Four of these carry a 55 kg kitchen grill on a worktop.

- Mates with a flat 2.5 mm steel plate above, which has a 9 mm hole for each foot and free space over it.
- The plate's underside is to be 20 to 28 mm above the bench.
- Room round the hole's axis: 32 mm of flat plate.
- Load: 320 N when a cook leans on the grill, and up to 500 N if the bench is uneven.
- It must not slide on wet steel or mark it.
- Surroundings: hot fat, water and detergent, moderately warm.
- Needed: 6,000 a year.

Fat rules out natural rubber, so the foot is moulded in nitrile rubber. It is 24.5 mm high and widens from 50 at the sole to 60 at the plate, which spreads the load above.

From below it is hollow, 34 mm across at the mouth, leaving a 6 mm web at the top. An M8 screw goes up through the web with a 24 mm washer. Its head ends about 11 mm above the bench, so metal never touches the worktop. The hollow also thins the rubber, which then cures faster, and it narrows by 2 mm upwards so that the core draws out.

The sole's outer edge is rounded by 4 mm. The ring left in contact is about 576 mm², so 500 N presses with 0.9 MPa, which is moderate for this rubber.

The model, in FreeCAD:

```python
"""Foot."""

import FreeCAD as App
import Part
from FreeCAD import Vector

clear_m8 = 9
floor_z = 27
bottom_t = 2.5
foot_h = floor_z - bottom_t
foot_top_d, foot_sole_d, foot_edge, foot_hollow_d, foot_web = 60, 50, 4, 34, 6

hollow_h = foot_h - foot_web
hollow = Part.makeCone(foot_hollow_d / 2, foot_hollow_d / 2 - 1, hollow_h)

foot = Part.makeCone(foot_sole_d / 2, foot_top_d / 2, foot_h)
sole_edges = [e for e in foot.Edges if e.BoundBox.ZMax < 0.01]
foot = foot.makeFillet(foot_edge, sole_edges)

hole = Part.makeCylinder(clear_m8 / 2, foot_web + 2, Vector(0, 0, hollow_h - 1))

result = foot.cut(hollow).cut(hole)
Part.show(result)
```
